Under each side edge of a bedside table's top runs a strip that thickens the rim and joins the top to the cabinet wall. One design should fit left and right.

Datum: the strip's outer long edge and its mid-length.

- The board above is 498 mm square. The wall's upper edge lies 22 mm below it.
- Two 8 mm dowels come down 20 mm from the board, 30 mm in from the edge and 160 mm either side of the middle.
- The 15 mm wall is centred 6.5 mm in from the edge. Its 8 mm dowels rise 10 mm into the strip, 182 mm either side of the middle.
- Cam connector bolts screw up into the strip on the same line, 150 mm either side; their 6 mm thread is 11 mm long.
- When the table is lifted by its top, each bolt is pulled with about 40 N.
- The strip is hidden once the edge is covered. Dry room.
- Yearly number: 4,000.

Because the strip is hidden and glued, it is raw MDF: it takes white glue and needs no facing. It is 498 mm long to match the board and 22 mm thick to fill the space above the wall.

The 60 mm width puts the board's dowels on the strip's centre line and gives 498 x 60 mm of glue face. Those two holes go right through, so their depth needs no control; the dowels stop 2 mm short of the underside.

The wall's holes open on the underside. The bolts get 5 mm pilots, 12 mm deep, for 11 mm of thread, and the dowels get 8 mm holes 11 mm deep. All holes lie evenly about the middle, so the strip turned half round serves the other side.

The wall dowels leave only 2.5 mm of MDF to the outer edge. The wall's position fixes that, so the holes are bored on the router.

CAD program (CadQuery, mm):

```python
"""Side strip. Origin: mid-length and mid-width of the underside; the outer long edge is at y = -30."""

import cadquery as cq

SIZE = 500
BOARD, BAND = 15, 1
STRIP_W, STRIP_T = 60, 22  # build-up of raw MDF under the top's rim
STRIP_DOWELS = (-160, 160)  # along each strip; they locate it on the top board
CORE = SIZE - 2 * BAND
SIDE_Y = (SIZE - BOARD) / 2
STRIP_AT = (CORE - STRIP_W) / 2
BOLT_PILOT = 5
DOWEL_D = 8
DOWEL_IN_FACE = 10
DOWEL_FACE_DEEP = DOWEL_IN_FACE + 1
FACE_DEEP = 12
CAM_X = (-150, 150)  # the cam connector bolts
DOWEL_X = (-182, 182)

result = (
    cq.Workplane("XY")
    .box(CORE, STRIP_W, STRIP_T, centered=(True, True, False))
    .pushPoints([(x, 0) for x in STRIP_DOWELS])
    .circle(DOWEL_D / 2)
    .cutBlind(STRIP_T)
    .pushPoints([(x, STRIP_AT - SIDE_Y) for x in CAM_X])
    .circle(BOLT_PILOT / 2)
    .cutBlind(FACE_DEEP)
    .pushPoints([(x, STRIP_AT - SIDE_Y) for x in DOWEL_X])
    .circle(DOWEL_D / 2)
    .cutBlind(DOWEL_FACE_DEEP)
)
```
